- Four per toy quadcopter, 400,000 a year; each keeps walls away from one propeller at a corner.
- Datum: rotor axis at floor level, x outward along the arm, z up, mm.
- Propeller: 35 radius, blades between z = 30.5 and 35.5.
- Mounting face: underside of the motor housing, flat at z = 14. It has two holes 1.95 across, through a floor 0.95 thick, at (2.3, ±2.8), and a 1.15 pilot at (3.1, 0) for a 1.4 x 4 screw with a 2.7 head.
- A motor leg fills the space below the housing inboard of x = -0.2. A lamp, 6.8 across at z = 20, reaches x = 11.7.
- Room: up to 55 from the rotor axis, measured at 45° to either side of the arm; top below z = 45.
- Impact: a 48 g craft drifting at 0.5 m/s, 6 mJ on one guard, without touching the blades.
- A buyer replaces it at home.

Springing back matters more here than stiffness, so the guard is polypropylene, injection moulded in one piece.

A 2.5 mm rod forms an arc of 92° at the blades' height. Its radius is 45.5 mm about a point 3 mm inboard, which leaves 6 mm to the blade tips straight out along the arm. If it yields to 4 N over that distance, it takes 4 x 6 / 2 = 12 mJ, twice the need; this wants a test. Balls of 3.8 mm blunt the ends.

Two struts pass under the propeller, outside the lamp, and taper from 2.7 to 2.1 mm because bending is greatest at the root. Webs join them to the arc and widen to 9 mm there, to spread the load.

Two 1.8 mm pegs stop the guard turning, so a single screw holds it. The screw's head is sunk in the root, over 1.2 mm of plastic.

The part in CadQuery (millimetres):

```python
"""Guard."""

import math
import cadquery as cq

POD_FLOOR = (14, -2.4, 8.4, 6.3)
GUARD_Z, GUARD_R, GUARD_X, GUARD_SPAN = 32.8, 45.5, -3, 92
GUARD_ROD, STRUT_ROOT, STRUT_ROD, GUARD_BALL = 2.5, 2.7, 2.1, 3.8
STRUT = [(2.3, 2.8, 12.5), (6.2, 6.4, 12.5), (27.2, 17.6, 20.6)]  # root, and two bends
STRUT_BEND = 6
RISER_ANGLE, RISER_T = 16, 2.3  # the web from strut to arc
RISER = [(0, 9), (0.3, 6.2), (0.65, 4.6), (1, 2.4)]  # share of the way down from the arc, and width
RISER_FOOT = (2, 17, 6.1)  # inside the arc, at this angle, under it
PEG_D = 1.8
PEG_L = 1.2
GUARD_SCREW_X, GUARD_SEAT, GUARD_PAD_D = 3.1, 12.8, 5.4  # one screw holds it
SCREW_L = 4
CLEAR_D = 1.6
COUNTERBORE_D = 3.1


def arc_point(radius, angle, z):
    """A point at this radius and angle about the arc's axis."""
    a = math.radians(angle)
    return cq.Vector(GUARD_X + radius * math.cos(a), radius * math.sin(a), z)


def level(point, angle):
    """A level workplane at a point, with x turned to this angle."""
    a = math.radians(angle)
    return cq.Workplane(cq.Plane(point, (math.cos(a), math.sin(a), 0), (0, 0, 1)))


def strut_points(side):
    """A strut's middle line, from its peg to the foot of its riser."""
    inside, angle, under = RISER_FOOT
    foot = arc_point(GUARD_R - inside, side * angle, GUARD_Z - under)
    return [*(cq.Vector(x, side * y, z) for x, y, z in STRUT), foot]


def make_riser(side):
    """The web from the arc down to the strut's end."""
    top = arc_point(GUARD_R - 0.08, side * RISER_ANGLE, GUARD_Z)
    foot = strut_points(side)[-1]
    sections = [
        level(top + (foot - top) * share, side * RISER_ANGLE).slot2D(wide, RISER_T, 90).val()
        for share, wide in RISER
    ]
    return cq.Workplane(obj=cq.Solid.makeLoft(sections))


def make_strut(side):
    """A bent rod that thins from root to riser."""
    points = strut_points(side)
    path = cq.Wire.makePolygon(points).fillet(STRUT_BEND)
    ends = [
        (points[0], points[1] - points[0], STRUT_ROOT),
        (points[-1], points[-1] - points[-2], STRUT_ROD),
    ]
    sections = [
        cq.Workplane(cq.Plane(point, None, along.normalized())).circle(rod / 2).val()
        for point, along, rod in ends
    ]
    return cq.Workplane(obj=cq.Solid.sweep_multi(sections, path))


def make_root():
    """The root, under the pod: a slot with a round screw pad, widest at mid-height."""
    root_x, root_y, root_z = STRUT[0]
    slot_r, pad_r = 3.4 / 2, GUARD_PAD_D / 2
    left, right = root_x - slot_r, root_x + slot_r
    # where the pad's circle leaves the slot's sides
    left_y = math.sqrt(pad_r**2 - (left - GUARD_SCREW_X) ** 2)
    right_y = math.sqrt(pad_r**2 - (right - GUARD_SCREW_X) ** 2)
    return (
        cq.Workplane("XY", origin=(0, 0, root_z))
        .moveTo(right, -right_y)
        .threePointArc((GUARD_SCREW_X + pad_r, 0), (right, right_y))
        .lineTo(right, root_y)
        .threePointArc((root_x, root_y + slot_r), (left, root_y))
        .lineTo(left, left_y)
        .threePointArc((GUARD_SCREW_X - pad_r, 0), (left, -left_y))
        .lineTo(left, -root_y)
        .threePointArc((root_x, -root_y - slot_r), (right, -root_y))
        .close()
        .extrude(POD_FLOOR[0] - root_z, taper=3)
        .mirror("XY", (0, 0, root_z), union=True)
    )


def make_guard():
    """About the rotor's axis, with x along the arm."""
    root_x, root_y, root_z = STRUT[0]
    guard = (
        cq.Workplane("XZ")
        .moveTo(GUARD_R, GUARD_Z)
        .circle(GUARD_ROD / 2)
        .revolve(GUARD_SPAN, (0, 0, 0), (0, 1, 0))
        .rotate((0, 0, 0), (0, 0, 1), -GUARD_SPAN / 2)
        .translate((GUARD_X, 0, 0))
    )
    for side in (1, -1):
        end = side * GUARD_SPAN / 2
        guard = (
            guard
            .union(level(arc_point(GUARD_R, end, GUARD_Z), end).sphere(GUARD_BALL / 2))
            .union(make_riser(side))
            .union(level(strut_points(side)[-1], side * RISER_ANGLE).sphere(STRUT_ROD / 2 + 0.04))
            .union(make_strut(side))
        )
    pegs = (
        cq.Workplane("XY", origin=(0, 0, POD_FLOOR[0]))
        .pushPoints([(root_x, side * root_y) for side in (1, -1)])
        .circle(PEG_D / 2)
        .extrude(PEG_L)
        .faces(">Z")
        .edges()
        .chamfer(0.3)
    )
    underside = 2 * root_z - POD_FLOOR[0]
    screw = cq.Workplane(cq.Plane((GUARD_SCREW_X, 0, underside), (1, 0, 0), (0, 0, -1)))
    return (
        guard
        .union(make_root())
        .union(pegs)
        .copyWorkplane(screw)
        .cboreHole(CLEAR_D, COUNTERBORE_D, GUARD_SEAT - underside, SCREW_L)
    )


result = make_guard()
```
